- Anchors one end of a light tension spring. Three such springs return the cover hook, the cover catch and an interlock in a switch unit; each runs from a fixed plate to a plate that slides in front of it.
- Springs: 6 mm outside, 0.6 mm wire, hooked ends, about 4 N. They must lie parallel to the plates, with their coils clear of them.
- The sliding plate's front face stands 2.25 mm in front of the fixed plate's in two places, and 4.6 mm in the third.
- All plates are 2 mm steel, with a 3.1 mm hole for the post, or 3.3 mm where powder coated.
- Free room behind each plate: 6 mm across, 1.5 mm deep.
- Indoors, dry.
- One design for all six places: 18,000 a year.

Six places with different plate heights are to share one post, so it has two grooves. The spring takes the upper groove on the fixed plate and the lower one on the sliding plate. The grooves are 2.4 mm wide and start 3 and 6.4 mm above the plate. With a step of 2.25 or 4.6 mm between plates they still overlap by at least 1.2 mm, enough for 0.6 mm wire to run level. The 3 mm below the lower groove keeps the 6 mm coils off the sliding plate.

At 18,000 a year I cold head the post from C10C and roll the grooves. This steel is soft enough for the 3 mm tail to be spun over behind the plate, to 4.5 mm across and 1 mm high, inside the room given. The grooves are 4 mm across between 5 mm lands, which stop the hooks sliding off. Bending in the tail is small: 4 N x 8.8 mm / 2.65 mm³ = 13 MPa. Zinc protects it.

The part in build123d (millimetres):

```python
"""Spring post."""

from build123d import *

PLATE = 2
POST_TAIL = 3
PIN_D = 5
RIVET_TAIL = 2.25
POST = [(PIN_D, 3), (4, 2.4), (PIN_D, 1), (4, 2.4), (PIN_D, 1.2)]  # grooves at two heights


def stepped(steps, start=0):
    """A round piece from its (diameter, length) steps, up from z = start."""
    with BuildPart() as p:
        for d, length in steps:
            with BuildSketch(Plane.XY.offset(start)):
                Circle(d / 2)
            extrude(amount=length)
            start += length
    return p.part


blank = False
tail = POST_TAIL
steps = POST
blank = blank

end = (tail, RIVET_TAIL) if blank else (1.5 * tail, 1)

result = stepped([end, (tail, PLATE), *steps], -PLATE - end[1])
```
